In a scanning monochromator, the exit slit must see only its mirror. Design the screen round it. Datum: the grating's axis at the box floor; x to the right, y toward the mirrors. The slit is at x 60, y −46, 40 mm up, 8 mm high. Its mirror, 50 mm across, is at x 60, y 150 and focuses on it. The beam between grating and mirror reaches x 39 at y 30. The right wall's inner face is x 98, and can be tapped. The lid is 75 mm up. Undispersed light leaves the grating between 63° and 131° from y toward x as it turns, and must not reach the slit. The grating's holder sweeps a 30 mm radius. A filter changer's hub fills x 22 to 34 up to y −35. Light runs from 1100 to 2500 nm. 120 a year, no notable load.

The screen needs a wall with a window across the focusing beam, and a partition between that beam and the grating. One strip of 1.5 mm aluminium 5052, bent three times, gives both, plus a flange for two M3 screws on the side wall.

The cross wall stands at y 30. There the beam is 76/196 of its width at the mirror: 19.4 mm, or about 24 mm high with the slit's length added. The window is 22 × 26 mm.

The partition runs at x 42, between the two beams, to y −33. At the long-wave end the undispersed light would just pass its end, at x 42, y −36. So the end turns in to x 22 and closes a corner that catches it, 2 mm clear of the hub.

The height is 74.5 mm, just under the lid. Carbon-black optical paint is used because dyed anodising reflects in this range.

CAD program (build123d, mm):

```python
"""Exit baffle. Its end turns in behind the filter changer, and traps the undispersed light, the zero order."""

from math import cos, radians, sin
from build123d import *

def polar(radius, angle, centre=(0, 0)):
    return centre[0] + radius * cos(radians(angle)), centre[1] + radius * sin(radians(angle))


CLEARANCE = {1.6: 1.8, 2: 2.4, 3: 3.4, 4: 4.5, 5: 5.5, 6: 6.6}  # ISO 273, medium
CAROUSEL_AT = (242, 184)
STATION_R = 42
SCAN_ANGLE = 180
SCAN_AT = polar(STATION_R, SCAN_ANGLE, CAROUSEL_AT)
BEAM_AT = (SCAN_AT[0] + 8, SCAN_AT[1])  # only the second value is used here: the beam's height in the whole instrument
BEAM_Z = BEAM_AT[1]
SLIT_X = 60
BENCH_Z = 132
BENCH_T = 12
BENCH_W = 216
WALL_H = 75
WALL_T = 10
BEAM_H = BEAM_Z - BENCH_Z - BENCH_T
BAFFLE_T, BAFFLE_H = 1.5, WALL_H - 0.5  # each slit has a chamber of its own, and sees only its mirror
BAFFLE_X, BAFFLE_Y, BAFFLE_FLANGE, BAFFLE_SCREW_Y, BAFFLE_SCREWS = 42, 30, 18, 41, (-20, 15)
EXIT_WINDOW = (22, 26)
TRAP_X, TRAP_Y = 22, -33  # the corner that the zero order ends in
DOWN = (Align.CENTER, Align.CENTER, Align.MAX)


def outline(*corners, plane=Plane.XY):
    """A face through corners (x, y), or (x, y, radius) where they are rounded."""
    with BuildSketch(plane) as sketch:
        Polygon(*[corner[:2] for corner in corners], align=None)
        for x, y, radius in [corner for corner in corners if len(corner) == 3]:
            fillet(sketch.vertices().sort_by_distance((x, y, 0))[0], radius)
    return sketch.sketch


def facing(normal, *points):
    return Locations(*[Plane(point, z_dir=normal).location for point in points])


def drill(d, depth):
    Cylinder(d / 2, depth, align=DOWN, mode=Mode.SUBTRACT)


def baffle(side, window, end):
    """From a side wall across the slit's beam, and on toward the slit wall; end gives its last corners."""
    t, r, inner = BAFFLE_T, BAFFLE_T, BENCH_W / 2 - WALL_T
    corners = [(BAFFLE_X, BAFFLE_Y + t, r + t), (inner - t, BAFFLE_Y + t, r), (inner - t, BAFFLE_Y + BAFFLE_FLANGE), (inner, BAFFLE_Y + BAFFLE_FLANGE),
               (inner, BAFFLE_Y, r + t), (BAFFLE_X + t, BAFFLE_Y, r), *end]
    with BuildPart() as sheet:
        extrude(outline(*[(side * x, *rest) for x, *rest in corners]), BAFFLE_H, dir=(0, 0, 1))
        with BuildSketch(Plane.XZ.offset(-BAFFLE_Y - t)), Locations((side * SLIT_X, BEAM_H)):
            RectangleRounded(*window, 2)
        extrude(amount=t, mode=Mode.SUBTRACT)
        with facing((side, 0, 0), *[(side * inner, BAFFLE_SCREW_Y, BEAM_H + z) for z in BAFFLE_SCREWS]):
            drill(CLEARANCE[3], t)
    return sheet.part


t = BAFFLE_T

result = baffle(1, EXIT_WINDOW, [(BAFFLE_X + t, TRAP_Y, 2 * t), (TRAP_X, TRAP_Y), (TRAP_X, TRAP_Y + t), (BAFFLE_X, TRAP_Y + t, t)])
```
